- Closes the rear of a microscope objective, carries the return spring and blocks stray light. Heights run forward from the barrel's rear face.
- Barrel: inside thread 17.5 x 0.5 mm, 3.4 mm deep.
- Spring: 16.2 mm outside, 0.8 mm wire; it seats at 3.0 mm and pushes with up to 4.6 N.
- A lens cell's tail, 13.6 mm across, ends at 4.2 mm and moves back to 2.2 mm.
- Its lens has a 10.8 mm rim at 3.2 mm and bulges back to 1.25 mm. Both move back 2 mm too.
- Light leaves that lens tilted by up to 0.074 (4.2 degrees) and must pass when the lens is forward.
- Behind the barrel: 1.3 mm of room, through a 19.4 mm hole.
- 600 a year, indoors.

Start with the opening. The lens rim is 4.4 mm ahead of this part's rear face, so the tilted light spreads to 10.8 + 2 x 4.4 x 0.074 = 11.45 mm. The opening is 11.6 mm, with a 0.5 mm land, and widens forward in a cone to 14.2 mm.

That 14.2 mm bore clears the moving tail by 0.3 mm all round, and the cone begins 0.4 mm behind the tail's last position. The bulging lens stays 0.45 mm inside the rear face.

The spring rests on the front end, a flat ring from 14.2 to 16.9 mm. The rear flange is 1.2 mm thick and 19.2 mm across, so it passes the nosepiece.

The part is turned from brass bar, with a relief behind the thread, and blackened against reflections. Two 1 mm holes, 0.7 mm deep, take a pin spanner, since the flange has no room for a grip.

The model, in OpenSCAD:

```openscad
// Rear stop. Heights here run forward from its own rear face, 1.2 mm behind the barrel's.

$fn = 96;

EDGE = 0.2;  // edge break on the rear face
LEAD = 0.3;  // lead-in of the thread
RELIEF_W = 0.9;
RELIEF_OUT = 0.8;
BARREL_Z = 1.2;
STOP_D = 17.5;
SPRING_Z = 4.2;
STOP_FLANGE_D = 19.2;
APERTURE_D = 11.6;
APERTURE_LAND = 0.5;
STOP_BORE_D = 14.2;
STOP_CONE_Z = 3;
PIN_D = 1;  // two holes for a pin spanner
PIN_DEEP = 0.7;
PIN_R = 7.3;
eps = 0.01;

function point(corner) = [corner[0] / 2, corner[1]];

// Point at a distance from p on the way to q.
function toward(p, q, distance) = p + distance * (q - p) / norm(q - p);

// Half section through corners [diameter, height] or [diameter, height, chamfer].
module section(corners) {
    n = len(corners);
    polygon([
        for (i = [0 : n - 1])
            let (
                p = point(corners[i]),
                before = point(corners[(i + n - 1) % n]),
                after = point(corners[(i + 1) % n]),
                size = corners[i][2]
            )
            each is_undef(size) ? [p] : [toward(p, before, size), toward(p, after, size)]
    ]);
}

// Corners of a thread relief, from the shoulder to the thread, which lies above it (way 1) or below it (way -1).
function relief(d, step, shoulder, way) = [
    [d + step, shoulder],
    [d + step, shoulder + way * RELIEF_W],
    [d, shoulder + way * RELIEF_W]
];

module stop() {
    difference() {
        rotate_extrude()
            section([
                [APERTURE_D, 0, EDGE],
                [STOP_FLANGE_D, 0, EDGE],
                [STOP_FLANGE_D, BARREL_Z],
                each relief(STOP_D, -RELIEF_OUT, BARREL_Z, 1),
                [STOP_D, SPRING_Z, LEAD],
                [STOP_BORE_D, SPRING_Z],
                [STOP_BORE_D, STOP_CONE_Z],
                [APERTURE_D, APERTURE_LAND]
            ]);
        for (a = [0, 180])
            rotate([0, 0, a])
                translate([PIN_R, 0, -eps])
                    cylinder(d = PIN_D, h = PIN_DEEP + eps);
    }
}

stop();
```
